- Hose outlet of a laboratory cold tap. It must hold 8 mm bore hose, and preferably 7 to 10 mm.
- Datum: the tap head's lower face, on a vertical axis.
- Head: M12x1 female, 8 deep from that face; the boss is 22 across.
- Seal: flat washer 12 x 17 x 1.5, between head and nozzle, squeezed to 1.2.
- The worktop lies 158 below the face, and a hose has to be pushed on from underneath by hand.
- Water at 6 bar. If the hose is blocked, the whole pressure reaches the nozzle.
- Can be unscrewed with a common spanner.
- Wiped with detergent, thinned bleach or 70% ethanol; 5 to 50 °C.
- 600 a year.

Hoses from 7 to 10 mm call for a stepped tail, and the head for an M12x1 thread. Both are round about one axis, so the part is turned from free-cutting C360 brass.

- **Barbs:** 8, 9, 10 and 11 mm from the tip up, 8.5 mm apart. An 8 mm hose starts easily on the first and is stretched by the next. Each barb has a square shoulder towards the head, which bites if the hose slides off. A blocked hose pushes with at most 0.6 x π/4 x 11² = 57 N. Under pressure a soft hose also widens and loses grip, so the barbs alone can't be trusted with that: every hose needs a clip.
- **Bore:** 4 mm through the barbs, leaving 1 mm of wall at the thinnest neck; 5 mm above them.
- **Hexagon:** 19 mm across flats. It covers the 17 mm washer, and its 21.9 mm corners stay within the 22 mm boss.
- **Land:** 1 mm of plain 12 mm diameter above the hexagon centres the washer. A relief lets the thread finish cleanly.
- **Coat:** bleach attacks bare brass, so the outside gets grey epoxy powder like the rest of the tap. Everything above the hexagon is masked, to keep the thread and land to size.
- **Length:** the tip ends about 111 mm above the worktop, room for a hand and a hose.

The part in build123d (millimetres):

```python
"""Nozzle, tip down; z = 0 is the hexagon's upper face, 1.2 below the tap head's lower face."""

from math import radians, tan
from build123d import *

CUT = Mode.SUBTRACT
BORE = 5


def turned(*outline):
    """A round piece from its half section of (radius, z)."""
    with BuildPart() as piece:
        with BuildSketch(Plane.XZ):
            Polygon(*outline, align=None)
        revolve(axis=Axis.Z)
    return piece.part


def drilled(place, d, depth, point=118):
    """A blind hole with the drill's point, from place along its -z."""
    add(place * turned((0, 0), (d / 2, 0), (d / 2, -depth), (0, -depth - d / 2 / tan(radians(point / 2)))), mode=CUT)


NOZZLE_AF, NOZZLE_IN, NOZZLE_COLLAR, NOZZLE_BORE, BARBS, BARB_L = 19, 8.5, 11.5, 4, (11, 10, 9, 8), 8.5  # for hose of 7 to 10 bore
NOZZLE_TIP = -NOZZLE_COLLAR - len(BARBS) * BARB_L
NOZZLE_THREAD = [(5.3, NOZZLE_IN), (6, NOZZLE_IN - 0.7), (6, 3), (5.2, 3), (5.2, 1), (6, 1), (6, 0), (11.5, 0)]  # M12x1, and a land that centres its seal
NOZZLE_BARBS = [(11.5, 4 - NOZZLE_COLLAR), (6, -NOZZLE_COLLAR),
                *[(d / 2 - dr, -NOZZLE_COLLAR - i * BARB_L - dz) for i, d in enumerate(BARBS) for dr, dz in ((1, 0), (1, 2), (0, 2))], (BARBS[-1] / 2 - 1, NOZZLE_TIP)]

with BuildPart() as nozzle:
    add(turned((NOZZLE_BORE / 2, NOZZLE_IN), *NOZZLE_THREAD, *NOZZLE_BARBS, (NOZZLE_BORE / 2, NOZZLE_TIP)))
    with BuildSketch():  # for a spanner
        RegularPolygon(NOZZLE_AF / 2, 6, major_radius=False)
    extrude(amount=-NOZZLE_TIP, both=True, mode=Mode.INTERSECT)
    drilled(Pos(0, 0, NOZZLE_IN), BORE, NOZZLE_IN + NOZZLE_COLLAR)

result = nozzle.part
```
